The flight camera of a small quadcopter is 20 mm wide, weighs 8.3 g and is held from both sides; this is the right-hand holder, 300 a year. From the foot of a 5 mm round post on the bottom plate, the camera's flank lies 3.75 mm inboard, and its pivot thread (M2) 17.5 mm forward and 11.5 mm up, with a second M2 thread 6 mm below the pivot when the camera is level. The pilot sets the tilt by hand between 0° and 25° up and it must stay there, without play on the post, while a guard's eye, 10.5 mm across and centred on the post, rests on this part 14 mm above the plate.

A sleeve takes the post and a flat wall takes the camera. The sleeve is 8.6 mm across and 14 mm high, which puts its top under the guard's eye. Its bore is 4.9 mm with a 0.8 mm slit at the rear, away from the wall, so it springs over the post and grips.

The wall is 2.5 mm thick. It rises to 15.5 mm, 1.5 mm above the pivot's washer, but only from 6.25 mm ahead of the post, 1 mm clear of the eye.

The pivot hole is 2.2 mm. The second screw runs in a curved slot of 6 mm radius, and the slot's length allows for the screw's play, so its ends stop the camera at 0° and 25°. Tightening both screws clamps the wall to the case.

PETG bends enough for the grip, and printing upright gives a round sleeve.

The part in FreeCAD (millimetres):

```python
"""Right cheek. A sleeve that grips the front post, with a wall that grips the flight camera; the curved slot ends its tilt."""

import FreeCAD as App
import Part
from FreeCAD import Vector
from math import cos, degrees, radians, sin

MOTOR_Y = 46
POST_X, POST_Y = 13.75, MOTOR_Y
M2_CLEAR = 2.2
GUARD_POST = 15
GRIP_BORE, GRIP_SLIT, LEAD_IN = 4.9, 0.8, 0.3  # a slit sleeve springs over its standoff by hand and grips it
BOTTOM_T = 3
BOTTOM_Z = 3  # the bottom plate's underside, above the ground
DECK_Z = BOTTOM_Z + BOTTOM_T
GUARD_SEAT = 1  # the guard's own posts, 15 mm long, enter it this deep; the post gripped here passes through its eye
SLEEVE_H = GUARD_POST - GUARD_SEAT
EYE_R = 5.25
SLEEVE_D = 8.6
CAMERA_Y = 63.5
CAMERA_Z = 17.5
CAMERA_TILT_MAX = 25
CAMERA_W = 20
CAMERA_LOCK_R = 6
CHEEK_T, CHEEK_NOSE, CHEEK_H = 2.5, 6, 15.5  # cheeks


def rounded(corners, x, thickness):
    """A plate from x on, through corners (y, z, radius)."""
    points = [Vector(x, y, z) for y, z, r in corners]
    plate = Part.Face(Part.makePolygon(points + points[:1])).extrude(Vector(thickness, 0, 0))
    for y, z, r in corners:
        if r:
            middle = Vector(x + thickness / 2, y, z)
            plate = plate.makeFillet(r, [e for e in plate.Edges if e.CenterOfMass.distanceToPoint(middle) < 1e-4])
    return plate


def grip_bore(height):
    """What is cut from a sleeve that grips a standoff: the bore with its lead-ins, and a slit toward -x."""
    r = GRIP_BORE / 2
    section = [(0, 0), (r + LEAD_IN, 0), (r, LEAD_IN), (r, height - LEAD_IN), (r + LEAD_IN, height), (0, height), (0, 0)]
    face = Part.Face(Part.makePolygon([Vector(-x, 0, z) for x, z in section]))
    bore = face.revolve(Vector(0, 0, 0), Vector(0, 0, 1), 360)
    slit = Part.makeBox(SLEEVE_D, GRIP_SLIT, height, Vector(-SLEEVE_D, -GRIP_SLIT / 2, 0))
    return bore.fuse(slit)


def arc_slot(center, radius, start, end, width, depth):
    """A slot along an arc about center, from angle start to end, cut toward +x."""
    def at(r, angle, along=0):
        a = radians(angle)
        return center + Vector(0, r * cos(a) - along * sin(a), r * sin(a) + along * cos(a))

    w, middle = width / 2, (start + end) / 2
    inner, outer = radius - w, radius + w
    edges = [
        Part.Arc(at(outer, start), at(outer, middle), at(outer, end)).toShape(),
        Part.Arc(at(outer, end), at(radius, end, w), at(inner, end)).toShape(),
        Part.Arc(at(inner, end), at(inner, middle), at(inner, start)).toShape(),
        Part.Arc(at(inner, start), at(radius, start, -w), at(outer, start)).toShape(),
    ]
    return Part.Face(Part.Wire(edges)).extrude(Vector(depth, 0, 0))


side = CAMERA_W / 2 - POST_X
pivot = Vector(side, CAMERA_Y - POST_Y, CAMERA_Z - DECK_Z)
play = degrees((M2_CLEAR - 2) / 2 / CAMERA_LOCK_R)
nose, step = pivot.y + CHEEK_NOSE, EYE_R + 1
wall = rounded([(0, 0, 0), (nose, 0, 1), (nose, CHEEK_H, 4), (step + CHEEK_H - SLEEVE_H, CHEEK_H, 1), (step, SLEEVE_H, 0), (0, SLEEVE_H, 0)], side, CHEEK_T)
origin, up = Vector(0, 0, 0), Vector(0, 0, 1)
sleeve = Part.makeCylinder(SLEEVE_D / 2, SLEEVE_H).rotated(origin, up, -90)  # its seam falls in the slit
bore = grip_bore(SLEEVE_H).rotated(origin, up, 90)
hole = Part.makeCylinder(M2_CLEAR / 2, CHEEK_T, pivot, Vector(1, 0, 0))
slot = arc_slot(pivot, CAMERA_LOCK_R, -90 + play, -90 + CAMERA_TILT_MAX - play, M2_CLEAR, CHEEK_T)

result = wall.fuse(sleeve).cut(bore).cut(hole).cut(slot).removeSplitter()
Part.show(result)
```
